Design the support that holds a sealed instrument housing beside the beam of a towed underwater sledge. The beam is an aluminium tube 80 mm in diameter and the housing a tube of 158 mm; their axes are parallel and 147 mm apart. A matching half clamp closes round the far side of each, with M8 screws 54 mm either side of the beam's axis and 96 mm either side of the housing's. A 10 mm dowel in the beam's wall, on the line between the axes, sets the angle. Two supports carry one housing of about 6 kg, with shocks of 3 g on deck. Both tubes have coatings that must survive in salt water. Eight a year.

Acetal suits a clamp between two coated aluminium tubes: it does not corrode, makes no galvanic couple and does not scratch the finish. The load is small enough for it. At 3 g each support carries 90 N at 147 mm, so the dowel, 40 mm from the beam's axis, takes about 330 N. Over 10 x 18 mm of plastic that is under 2 MPa on average. The beam's wall loads the dowel on its protruding end, though, so the pressure peaks at the mouth of the hole, at over four times the average: about 8 MPa. Acetal yields at some 60 MPa, so it holds.

The part is milled from 20 mm plate, with both half bores cut in one set-up so that their spacing is right. It widens from 130 mm at the beam to 216 mm at the housing, to reach both pairs of screws, and the 28 mm between the tubes leaves room for the dowel's hole.

Each split face stands 1 mm back from its tube's axis, so the screws grip the tube before the faces meet. Their M8 threads are cut 26 mm deep, because plastic threads need length.

The part in OpenSCAD (millimetres):

```openscad
/* Saddle. */

$fn = 180;

BEAM_D = 80;
PLATE_T = 20;
CLAMP_GAP = 1;
CLAMP_BOLT = 54;
CLAMP_HALF = 65;
DOWEL = [10, 24];
DOWEL_SEAT = 18;
CLAMP_THREAD_L = 26;
HOUSING_OUTSIDE = 158;
SADDLE_RISE = 147;
SADDLE_BOLT = 96;
SADDLE_HALF = 108;
SCREW = 8;
PITCH = 1.25;
TAP_DRILL = 6.8;
eps = 0.5;

function unit(v) = v / norm(v);
function xy(c) = [c[0], c[1]];

// The points of an arc that rounds corner c between its neighbours p and n.
function arc(p, c, n, radius) =
    let (
        u = unit(p - c),
        v = unit(n - c),
        half = acos(u * v) / 2,
        centre = c + unit(u + v) * radius / sin(half),
        start = c + u * radius / tan(half) - centre,
        a = atan2(start[1], start[0]),
        sweep = sign(cross(v, u)) * (180 - 2 * half),
        steps = ceil($fn * abs(sweep) / 360)
    )
    [for (i = [0:steps]) centre + radius * [cos(a + sweep * i / steps), sin(a + sweep * i / steps)]];

// A polygon through [x, y] or [x, y, corner radius].
module outline(corners) {
    count = len(corners);
    polygon([
        for (i = [0:count - 1])
            let (c = corners[i])
            each len(c) > 2
                ? arc(xy(corners[(i + count - 1) % count]), xy(c), xy(corners[(i + 1) % count]), c[2])
                : [c]
    ]);
}

// A round piece, through [diameter, z].
module turned(corners) {
    rotate_extrude()
        polygon([for (c = corners) [c[0] / 2, c[1]]]);
}

// A thread of that depth, with three pitches drilled under it.
module tapped(depth) {
    drilled = depth + 3 * PITCH;
    turned([
        [0, -eps], [SCREW, -eps], [SCREW, depth],
        [TAP_DRILL, depth], [TAP_DRILL, drilled],
        [0, drilled + 0.3 * TAP_DRILL]
    ]);
}

module reamed(d, depth) {
    turned([[0, -eps], [d, -eps], [d, depth], [0, depth + 0.3 * (d - 0.2)]]);
}

// The two threads in the split face.
module clamp_threads() {
    for (y = [-CLAMP_BOLT, CLAMP_BOLT])
        translate([CLAMP_GAP, y, PLATE_T / 2])
            rotate([0, 90, 0])
                tapped(CLAMP_THREAD_L);
}

module dowel_hole() {
    translate([BEAM_D / 2, 0, PLATE_T / 2])
        rotate([0, 90, 0])
            reamed(DOWEL[0], DOWEL_SEAT + 1);
}

module saddle_holes() {
    clamp_threads();
    dowel_hole();
    for (y = [-SADDLE_BOLT, SADDLE_BOLT])
        translate([SADDLE_RISE - CLAMP_GAP, y, PLATE_T / 2])
            rotate([0, -90, 0])
                tapped(26);
}

top = SADDLE_RISE - CLAMP_GAP;

module saddle() {
    difference() {
        linear_extrude(PLATE_T)
            outline([
                [CLAMP_GAP, -CLAMP_HALF],
                [62, -CLAMP_HALF, 20],
                [top - 36, -SADDLE_HALF, 10],
                [top, -SADDLE_HALF],
                [top, SADDLE_HALF],
                [top - 36, SADDLE_HALF, 10],
                [62, CLAMP_HALF, 20],
                [CLAMP_GAP, CLAMP_HALF]
            ]);
        translate([0, 0, -eps])
            cylinder(d = BEAM_D, h = PLATE_T + 2 * eps);
        translate([SADDLE_RISE, 0, -eps])
            cylinder(d = HOUSING_OUTSIDE, h = PLATE_T + 2 * eps);
        saddle_holes();
    }
}

saddle();
```
